A curved polyurethane buffer, 17 thick and 26 wide, stops the elbow of a robot arm, and two of these pieces hold it to the upper arm and carry the blow into the iron, so 600 are needed a year. Each sits in a seat of Ø18, 6 deep in the arm's face, with an M8 thread 11.5 deep in the middle of its floor, and the buffer can be bored to suit. At worst the elbow pushes along the buffer with 1,460 N m at a radius of 120, which is 6.1 kN for each piece, centred 10 above the arm's face; the buffer must not be crushed by the screw.

A screw straight through the soft buffer would squeeze it and then be bent by every blow. A C45 bush, turned from bar, takes the clamping off the buffer and the blow's side load off the screw.

Its body is Ø17.9 and 23 long: 17 through the buffer and 6 in the arm's seat. The screw clamps steel on iron. Its clamp also keeps the blow from tipping the bush in so shallow a seat: about the edge of the foot that takes at most 6,100 × 16 / 8.65 = 11.3 kN, and an M8 of class 12.9, tightened to 35 N m, gives about 26 kN. A collar of Ø20.9, 2.5 thick, sits in a step of the buffer and keeps it from lifting, without pressing on it.

The head of the M8 screw lies in a 14 mm counterbore, 12.5 deep, well below the buffer's face. Below that the hole is only 9, so the bush is thick where it leaves the arm. There the blow bends it with 6,100 × 10 / 527 = 116 MPa, which C45 bears easily.

The model, in CadQuery:

```python
"""J3 buffer bush.

z = 0 is the collar's outer end, level with the buffer's face; z runs into the arm, whose face is at z = 17.
"""

import cadquery as cq

CLEARANCE = {3: 3.4, 4: 4.5, 5: 5.5, 6: 6.6, 8: 9, 10: 11, 12: 13.5}
COUNTERBORE = {4: 7.6, 5: 9.5, 6: 11, 8: 14, 10: 17.5, 12: 20}
MILLED_PLAY = 0.1
J3_BUFFER = (120, 26, 25, 17)  # radius, width, half angle, height
J3_BUSH_D, BUSH_SUNK = 18, 6  # steel bushes in the J3 buffer take the blow into the arm

length = J3_BUFFER[3] + BUSH_SUNK
collar_r, collar_end = (J3_BUSH_D + 3 - MILLED_PLAY) / 2, 2.5
body_r = (J3_BUSH_D - MILLED_PLAY) / 2
head_r, head_end = COUNTERBORE[8] / 2, 12.5
bore_r = CLEARANCE[8] / 2
c = 0.3  # chamfer

# Half section as (radius, z): up the outside, back down the bore
profile = [
    (collar_r - c, 0),
    (collar_r, c),
    (collar_r, collar_end - c),
    (collar_r - c, collar_end),
    (body_r, collar_end),
    (body_r, length - c),
    (body_r - c, length),
    (bore_r + c, length),
    (bore_r, length - c),
    (bore_r, head_end + c),
    (bore_r + c, head_end),
    (head_r, head_end),
    (head_r, c),
    (head_r + c, 0),
]

bush = cq.Workplane("XZ").polyline(profile).close().revolve(360, (0, 0), (0, 1))

result = bush
```
